An electric guitar's pickup has two coils side by side, each wound on one of these. Datum: the top face of the pickup's magnet, at the coil's centre; y along the row of poles, z up.

- Poles: seven steel pins, 5 mm diameter, 10.1 apart, standing on a baseplate at z −3 and reaching z 11.2. They are pushed in from below and must stay put; a knurl runs from z 5 to 9.5.
- Magnet: 66 × 12.5 × 3 mm, its centreline 8.75 mm to one side.
- The other coil's centre is 17.5 mm away on that side.
- Cover: inside length 77.7 mm, ceiling at z 10.
- Winding: 6,000 turns of 0.056 mm enamelled wire; both ends leave downward at one end of the row.
- It must be fixed to the baseplate from below.
- Needed: 8,000 a year, four for each guitar.

At 8,000 a year a mould with side slides pays, and ABS insulates and doesn't disturb the magnetic field.

The body is 17 × 77 × 10 mm, which leaves 0.5 mm to its twin. A 7.6 mm wide core carries the poles. Beside it the winding has about 4.7 × 7.4 = 35 mm². The bare wire, packed square, needs 6,000 × 0.056² = 19, so there is room for enamel and uneven layers. The flanges thin slightly outward, which lets the slides draw.

Each pole hole is 4.96 mm over its top 3 mm, for a press fit, and widens to 5.24 mm at the bottom, which guides the pole in and gives the core pin draft.

Two bosses, 4.6 mm across, reach 3 mm down past the magnet with 0.2 mm to spare and stand on the baseplate. They take 2.2 mm screws. Four more small holes between the poles keep the walls even. Two 1.2 mm eyes in the lower flange lead the wire ends out.

The part in OpenSCAD (millimetres):

```openscad
// Bobbin. z = 0 lies on the magnet; two bosses stand on the baseplate.

$fn = 96;

GAUGES = [1.5, 1.17, 0.91, 0.66, 0.43, 0.33, 0.25];
STRINGS = len(GAUGES);
POLE_PITCH = 10.1;
MAGNET = [12.5, 66, 3];
BOBBIN = [17, 77, 10];
BOBBIN_CORE = [68.4, 7.6];
FLANGE = 1.2;
BOBBIN_SCREW_Y = 2.5 * POLE_PITCH;
POLE_SEAT = 4.96;
LEAD_EYES = [[-3, -35], [3, -35]];  // the coil's start and its finish are led through the lower flange
LEAD_EYE_D = 1.2;

wide = BOBBIN[0];
long = BOBBIN[1];
high = BOBBIN[2];
eps = 0.01;

module slot(length, width, height) {
    linear_extrude(height)
        hull()
            for (side = [-1, 1])
                translate([0, side * (length - width) / 2])
                    circle(d = width);
}

module row(count) {
    for (i = [0 : count - 1])
        translate([0, (i - (count - 1) / 2) * POLE_PITCH, 0])
            children();
}

// the winding's room widens toward both sides
module winding() {
    rotate([90, 0, 0])
        linear_extrude(2 * long, center = true)
            polygon([
                [0, FLANGE + 0.1],
                [wide, FLANGE - 0.2],
                [wide, high - FLANGE + 0.2],
                [0, high - FLANGE - 0.1],
                [-wide, high - FLANGE + 0.2],
                [-wide, FLANGE - 0.2]
            ]);
}

module core() {
    slot(BOBBIN_CORE[0], BOBBIN_CORE[1], high);
}

module bosses() {
    for (y = [BOBBIN_SCREW_Y, -BOBBIN_SCREW_Y])
        translate([0, y, -MAGNET[2]])
            cylinder(r = 2.3, h = MAGNET[2] + eps);
}

module pole() {
    r = POLE_SEAT / 2;
    rotate_extrude()
        polygon([
            [0, -eps],
            [r + 0.14, -eps],
            [r + 0.14, 0],  // draft, which leads the pole in from below
            [r, high - 3],
            [r, high + eps],
            [0, high + eps]
        ]);
}

module eyes() {
    for (p = LEAD_EYES)
        translate([p[0], p[1], -eps])
            cylinder(d = LEAD_EYE_D, h = 2 * FLANGE + eps);
}

module screw() {
    translate([0, 0, -MAGNET[2] - eps])
        cylinder(r1 = 0.95, r2 = 0.8, h = high + MAGNET[2] + 2 * eps);
}

difference() {
    union() {
        difference() {
            slot(long, wide, high);
            winding();
        }
        core();
        bosses();
    }
    row(STRINGS) pole();
    eyes();
    row(STRINGS - 1) screw();
}
```
